Each side wall of an oven carries a lift-out rack guide, and this is the guide's front upright. Taking the wall stud as datum, five 8 mm wire rails are welded end-on to the upright's inner face, 20, 85, 150, 215 and 280 mm below it; the stud is 6 mm thick with a 3.5 mm neck and an 11 mm head. The walls are 670 mm apart and 660 mm pans must pass between the uprights of the two guides, above the rails that carry their rack. With both racks drawn out and 150 N on the front edge of each, the upright hangs about 250 N on its stud; it must come off by hand, without tools, when the guide's front is raised 8 mm, turning about the rear stud, and the guide is pushed back. It works at up to 260 °C, and 4,000 are needed a year.

Pans leave only 5 mm on each side, so the upright is flat: 3 mm plate, which leaves 664 mm between the uprights and fits the stud's 3.5 mm neck with 0.5 mm of play.

It is 25 mm wide and 304 mm long, from 12 mm above the stud to 12 mm below the lowest rail's centre. A 7 mm slot enters from the front edge and then turns up 8 mm. The guide is pulled forward onto the stud and drops, and its weight keeps it there.

The slot leaves a neck 9 mm wide. With 250 N acting 8 mm to one side of it, bending gives 2,000 ÷ 40.5 = 49 MPa and tension 9 MPa, together 58 MPa, well under the yield of S235, which is 235 MPa cold and about 160 MPa at 260 °C.

Mild steel welds easily to the rails. The post is laser cut, which gives outline and slot in one step, and the whole guide is nickel plated after welding.

The model, in CadQuery:

```python
"""Front guide post. Hangs on a stud, whose axis is the origin; y runs to the rear, z up. STUD_Z and LEVELS are heights above the floor."""

import cadquery as cq

STUD_Z = 630
STUD_D = 6
GUIDE_LIFT = 8
POST_W = 25
POST_T = 3
LEVEL_PITCH = 65
LEVELS = [350 + k * LEVEL_PITCH for k in range(5)]  # four runners, and a keeper over the top one
lift = GUIDE_LIFT

post_h = STUD_Z - LEVELS[0] + 24
notch_r = (STUD_D + 1) / 2

post = (
    cq.Workplane("YZ")
    .center(0, 12 - post_h / 2)
    .rect(POST_W, post_h)
    .extrude(POST_T / 2, both=True)
    .edges("|X")
    .fillet(4)
)

# in from the side, then up to the seat
notch = (
    cq.Workplane("YZ")
    .moveTo(-POST_W, -0.5 - lift - notch_r)
    .lineTo(0, -0.5 - lift - notch_r)
    .tangentArcPoint((notch_r, notch_r))
    .lineTo(notch_r, -0.5)
    .tangentArcPoint((-2 * notch_r, 0))
    .lineTo(-notch_r, -0.5 - lift + notch_r)
    .lineTo(-POST_W, -0.5 - lift + notch_r)
    .close()
    .extrude(POST_T, both=True)
)

result = post.cut(notch)
```
